Two free-swinging blades of a rotary mower hang from this part, which turns with the engine's crankshaft at 2,950 rpm. Their pivots lie 190 mm from the shaft's axis, opposite each other, and each blade pulls outward with 5.8 kN. The blades hang under the carrier and step down, so this pull acts about 16 mm below the carrier's mid-thickness. A blade turns on a bush whose spigot, 16.92 mm in diameter and 7.5 mm long, enters the carrier from below; a 35 mm washer bears on the upper face. The hub above has an 80 mm flange 12 mm thick, a 35.98 mm spigot 7.5 mm long and two M8 threads on a 62 mm circle, in line with the pivots. Engine torque is 27 N·m, and blades strike stones. Balance matters. Yearly quantity is 500.

Seen from above, the blades' pull runs straight from pivot to pivot, so a flat bar does the job: 8 mm S355, 70 mm wide and 450 mm long, with round ends. Its smallest section is beside the 36 mm centre bore, where 34 × 8 mm remains. There the blade's 5.8 kN, about 3 kN from its bush and bolt and nearly 10 kN from the bar's own half add up to about 68 MPa of tension. The blades pull 16 mm below the bar's middle, so they bend it too: 5.8 kN × 16 mm = 93 N·m, which on the full section's 70 × 8² / 6 = 747 mm³ makes 124 MPa. With 32 MPa of tension at the edge of the hub's flange, the bar carries about 156 MPa there. S355 yields at 355 MPa, which leaves a reserve of a little over two for stones. Beside the bore, the hub's bolted 12 mm flange takes most of the bending.

The 8 mm thickness is half a millimetre more than the spigots' length, so washers and bolts clamp on the plate and not on a spigot's end. The 17 mm seats take the blades' pull on the bushes and keep it off the bolts.

The outline is laser cut. The centre bore and both blade seats are then machined in one set-up, because unequal radii would shake the engine. Two 9 mm holes pass the M8 bolts. Zinc plating protects the fits, but 5 to 8 µm on each face narrows a bore by 10 to 16 µm, and the hub's spigot has only 20 µm of play. The centre bore is therefore machined that much larger, to measure 36 mm after plating.

The model, in CadQuery:

```python
"""Blade carrier."""

import cadquery as cq

BLADE_R = 190
CARRIER_T, CARRIER_W, CARRIER_PILOT, CARRIER_PCD = 8, 70, 36, 62
BLADE_BUSH_SEAT = 17

CARRIER_BOLTS = [(CARRIER_PCD / 2, 0), (-CARRIER_PCD / 2, 0)]
BLADE_PIVOTS = [(BLADE_R, 0), (-BLADE_R, 0)]

result = (
    cq.Workplane("XY")
    .slot2D(2 * BLADE_R + CARRIER_W, CARRIER_W)
    .extrude(CARRIER_T)
    .faces(">Z")
    .workplane(origin=(0, 0, CARRIER_T))
    .hole(CARRIER_PILOT)
    .pushPoints(BLADE_PIVOTS)
    .hole(BLADE_BUSH_SEAT)
    .pushPoints(CARRIER_BOLTS)
    .hole(9)
)
```
